Lifting load: 320 N upward at x 75, y 0. That is twice the weight of a floor robot, snatched up by the handle that stands on your part. Positions are in mm from the axis of the robot's turning target, x toward the tail.

Four posts with M6 threads in their ends carry the part at x −46 and 214, y ±70. The handle's foot is 97 × 22 at x 75, with M4 threads in its underside at x 40 and 110, y ±5.5. The target's housing comes up from below at the datum: its body is 44 across and must be centred, and its flange takes four M3 screws from below on a 52 circle at 45 degrees. On top also go a tray (M4 at x 50 and 100, y ±42) and a radio (M3 at x 168, y ±32). Indoors; 120 a year.

This is a beam between four posts with a pull near its middle. A flat plate of 6 mm 6061-T6, 284 × 164 mm, puts 12 mm of metal beyond each post's centre. With the load shared by the two rows of handle screws, bending peaks at about 15,500 N mm at the row at x = 110. Two countersinks there leave 146 mm of width: 15,500 / (146 × 6² / 6) = 18 MPa, well under yield.

The same 6 mm lets the M3 and M4 threads be cut straight into the plate, and takes the M6 countersinks, 3.4 mm deep. The post screws are sunk from above and the handle's from below, so the lifting load pulls on screw heads and not on threads in the plate.

The outline is laser cut. The laser's edge is not good enough to centre the target, so that hole is milled to 44.06 mm. The screw holes are drilled in a jig.

CAD program (CadQuery, mm):

```python
"""Top plate."""

import math
import cadquery as cq

TRAY_X = 75
TRAY_SCREWS = [(s * 25, t * 42) for s in (-1, 1) for t in (-1, 1)]
HANDLE_HOLES = (70, 11)
PLATE_T = 6
TOP_MARGIN = 12
POSTS = [(x, s * 70) for x in (-46, 214) for s in (-1, 1)]
PAN_D = 44
PAN_PCD = 52
PAN_PLAY = 0.06
RADIO_X, RADIO_HOLES = 168, 64
CLEAR = {2.5: 2.9, 3: 3.4, 4: 4.5, 5: 5.5, 6: 6.6}
SIDES = (-1, 1)  # near, far


def circle_of(pcd, count, start=0):
    return [(pcd / 2 * math.cos(a := math.radians(start + 360 * k / count)), pcd / 2 * math.sin(a)) for k in range(count)]


def grid_of(across, along):
    return [(s * across / 2, t * along / 2) for s in SIDES for t in SIDES]


def moved(points, x=0, y=0):
    return [(u + x, v + y) for u, v in points]


HANDLE_SCREWS = moved(grid_of(*HANDLE_HOLES), TRAY_X)
RADIO_SCREWS = [(RADIO_X, s * RADIO_HOLES / 2) for s in SIDES]
TOP_TAPPED = {4: moved(TRAY_SCREWS, TRAY_X), 3: circle_of(PAN_PCD, 4, 45) + RADIO_SCREWS}


def sunk(places, size):
    """A hole for an ISO 10642 head."""
    return places.cskHole(CLEAR[size], 2 * 1.12 * size, 90)


top = cq.Workplane("XY", origin=(0, 0, PLATE_T))
underside = cq.Workplane(cq.Plane(origin=(0, 0, 0), xDir=(1, 0, 0), normal=(0, 0, -1)))

(x0, y0), (x1, y1) = POSTS[0], POSTS[-1]
plate = (
    cq.Workplane("XY")
    .moveTo((x0 + x1) / 2, 0)
    .rect(x1 - x0 + 2 * TOP_MARGIN, y1 - y0 + 2 * TOP_MARGIN)
    .extrude(PLATE_T)
    .edges("|Z")
    .fillet(TOP_MARGIN)
    .copyWorkplane(top)
    .pushPoints([(0, 0)])
    .hole(PAN_D + PAN_PLAY)
)
for size, points in TOP_TAPPED.items():
    plate = plate.copyWorkplane(top).pushPoints(points).hole(size)
plate = sunk(plate.copyWorkplane(top).pushPoints(POSTS), 6)
plate = sunk(plate.copyWorkplane(underside).pushPoints(HANDLE_SCREWS), 4)

result = plate
```
